- Four of these stand on a robot's lifting deck and centre a cart as the deck rises under it.
- Cart cup, facing down: 61 mm across for its first 5 mm, then tapering to 22 mm at 20 mm depth.
- The cup may start 15 mm off centre. Once home, the cart's flat underside rests on the deck, with the cone free of the cup's floor.
- Before lifting, the cart's underside is 35 mm above the deck; keep at least 10 mm clear.
- Deck: 10 mm aluminium, with a 20 mm recess 4 mm deep, a 9 mm hole through it and an M8 x 16 screw from below.
- Load while the cup slides home: up to 740 N.
- Carts knock it and staff wipe it. 160 a year.

Catching the cup sets the tip. At 19 mm across, against a 61 mm mouth, it catches a cup up to 21 mm off centre. The base is 60 mm across, with a straight rim 4 mm high, so the seated cart can shift only half a millimetre each way.

The height is 18 mm. That leaves 17 mm under a waiting cart and 2 mm to the cup's floor. The flank then rises at 34 degrees, steep enough for a cup to slide down while friction is below about 0.68, less whatever the cart's casters resist.

It is a round part, so I turn it from aluminium bar. A spigot 3.5 mm long sits in the deck's recess and takes the side push, so the screw only clamps. The M8 thread is blind, which keeps the top smooth to wipe. Powder coat finishes it above the deck only. The spigot is 19.9 mm across, and a coat of 0.06 to 0.1 mm a side would bring it to at least 20.02 mm, too big for the recess. So the spigot, the underside and the thread are masked and stay bare.

CAD program (build123d, mm):

```python
"""Cone."""

import math
from build123d import *

CONE_D = 60
CONE_TIP = 19
CONE_H = 18
CONE_RIM = 4
CONE_SPIGOT, CONE_SUNK = 20, 4
THREAD_PITCH = {3: 0.5, 4: 0.7, 5: 0.8, 6: 1, 8: 1.25}
CORE = {3: 2.5, 4: 3.3, 5: 4.2, 6: 5, 8: 6.8}


def chamfered(profile):
    """The corners of a turned profile; a third number breaks that corner."""
    points = []
    for k, (r, z, *size) in enumerate(profile):
        for other in (profile[k - 1], profile[(k + 1) % len(profile)]) if size else ():
            step = size[0] / math.dist((r, z), other[:2])
            points.append((r + (other[0] - r) * step, z + (other[1] - z) * step))
        points += [] if size else [(r, z)]
    return points


def half_section(profile):
    with BuildSketch(Plane.XZ) as sketch:
        Polygon(*chamfered(profile), align=None)
    return sketch.sketch


def blind_thread(d, mouth, depth):
    """Profile of a tapped hole, from its mouth to the drill's point; depth is negative downward."""
    way = math.copysign(1, depth)
    floor = mouth + depth + way * 3 * THREAD_PITCH[d]
    return [(d / 2, mouth), (d / 2, mouth + depth), (CORE[d] / 2, mouth + depth), (CORE[d] / 2, floor), (0, floor + way * 0.3 * CORE[d])]


CONE_PROFILE = [*blind_thread(8, 0.5 - CONE_SUNK, 13)[::-1], (CONE_SPIGOT / 2 - 0.05, 0.5 - CONE_SUNK, 0.5), (CONE_SPIGOT / 2 - 0.05, 0), (CONE_D / 2, 0, 0.4),
                (CONE_D / 2, CONE_RIM), (CONE_TIP / 2, CONE_H), (0, CONE_H)]

with BuildPart() as cone:
    revolve(half_section(CONE_PROFILE), Axis.Z)

result = cone.part
```
